- Permanently closes the open end of a drilled air passage in the aluminium body of a paint spray gun.
- Hole: reamed 7 mm (H7), 3.3 mm deep, with a 7.5 mm chamfered mouth. Behind it the passage narrows to 6 mm in one place and 6.5 mm in the other; the same piece fits both.
- Air at 3.5 bar behind it, for the life of the gun.
- It must end below the surface, which is coated and handled.
- Thinner and water outside, warm wash water at times.
- Two in each gun: 100,000 a year.

Air pushes with 0.35 MPa x 38.5 mm², only 13 N, so a thread and sealant would be wasted work. A plain pressed disc is enough.

I part it from brass bar. Brass expands nearly as much as aluminium, so a warm wash does not loosen it. The diameter is 7.05 mm, the tight end of an H7/u8 fit. At the loose end 0.013 mm of interference remains, and I estimate that this still holds some hundreds of newtons.

The length is 3 mm in a 3.3 mm hole. Pressed to the step where the passage narrows, the plug ends 0.3 to 0.4 mm below the surface, and the press needs no depth stop. Both ends have a 0.2 mm chamfer, so it starts straight and can go in either way round, which suits a feeder at 100,000 a year.

The model, in CadQuery:

```python
"""Passage plug."""

import cadquery as cq

TIGHT = 0.05
PLUG_D = 7
PLUG_LENGTH = 3

result = (
    cq.Workplane("XY")
    .circle((PLUG_D + TIGHT) / 2)
    .extrude(-PLUG_LENGTH)
    .faces("<Z or >Z")
    .edges()
    .chamfer(0.2)
)
```
